Two equal insulating tubes in line form the wall of a 40.5 kV vacuum interrupter, with a floating metal washer between them, so 12,000 are needed a year. Each tube must give at least 130 mm of surface between its ends, within 145 mm across and 160 mm long, and hold vacuum for 20 years in indoor air. Measured from its end faces, each end meets a copper flange 1 mm thick and 129 mm across and takes in a copper shield that is 117 mm across at its widest, down to 13.5 mm deep at most, and 113 mm or less beyond 17 mm; at the stack's two ends, flange and shield are one sheet, with a bend of 2 mm inside radius round the tube's inner edge; the tube must centre these shields when the stack is joined 780 K above room temperature, and later bear 64 N·m of bending at one end from a fitter's push.

Each tube must insulate, seal and centre the copper inside it. I choose alumina, pressed isostatically and fired, since it is gas-tight and stands the furnace. A length of 150 mm gives 20 mm more surface than asked.

Over 780 K, copper 117 mm across outgrows alumina by 0.000011 × 780 × 117 = 1.0 mm. So each end has a seat ground to 118 mm: the play closes in the heat and centres the shield without cracking the tube. The seats are 15 mm deep, past the shields' widest part. Between them the bore is 117 mm and needs no grinding.

The tube is 130 mm across, so its wall is 6.5 mm, and 6 mm at the seats. After the chamfers, a ring from 122 to 129 mm is left for the joint. There 64 N·m gives about 1.5 MPa.

The chamfers at the seats' mouths are 2 mm, to clear the 2 mm bend between shield and flange. Chamfers of 1 mm are too small: once the play has closed, the bend holds the flange at least 2 − √(2² − 1²) = 0.27 mm off the end face, and the joint may leak.

The end faces are ground flat and metallised for brazing, and the outside is glazed against dirt.

The model, in FreeCAD:

```python
"""Insulator."""

import FreeCAD as App
import Part
from FreeCAD import Vector

EDGE = 0.5
TUBE_D, TUBE_L = 130, 150
TUBE_BORE, TUBE_SEAT_D, TUBE_SEAT_L = 117, 118, 15  # a ground seat in each end
TUBE_CHAMFER = 2  # at the seats' mouths, clears the bend between shield and flange


def circles(piece, diameter):
    """The round edges of one diameter, lowest first."""
    edges = [e for e in piece.Edges if isinstance(e.Curve, Part.Circle) and abs(2 * e.Curve.Radius - diameter) < 0.01]
    return sorted(edges, key=lambda e: e.CenterOfMass.z)


tube = Part.makeCylinder(TUBE_D / 2, TUBE_L)
tube = tube.cut(Part.makeCylinder(TUBE_BORE / 2, TUBE_L))
for z in (0, TUBE_L - TUBE_SEAT_L):
    tube = tube.cut(Part.makeCylinder(TUBE_SEAT_D / 2, TUBE_SEAT_L, Vector(0, 0, z)))
tube = tube.makeChamfer(EDGE, circles(tube, TUBE_D))
tube = tube.makeChamfer(TUBE_CHAMFER, [circles(tube, TUBE_SEAT_D)[end] for end in (0, -1)])

result = tube
Part.show(result)
```
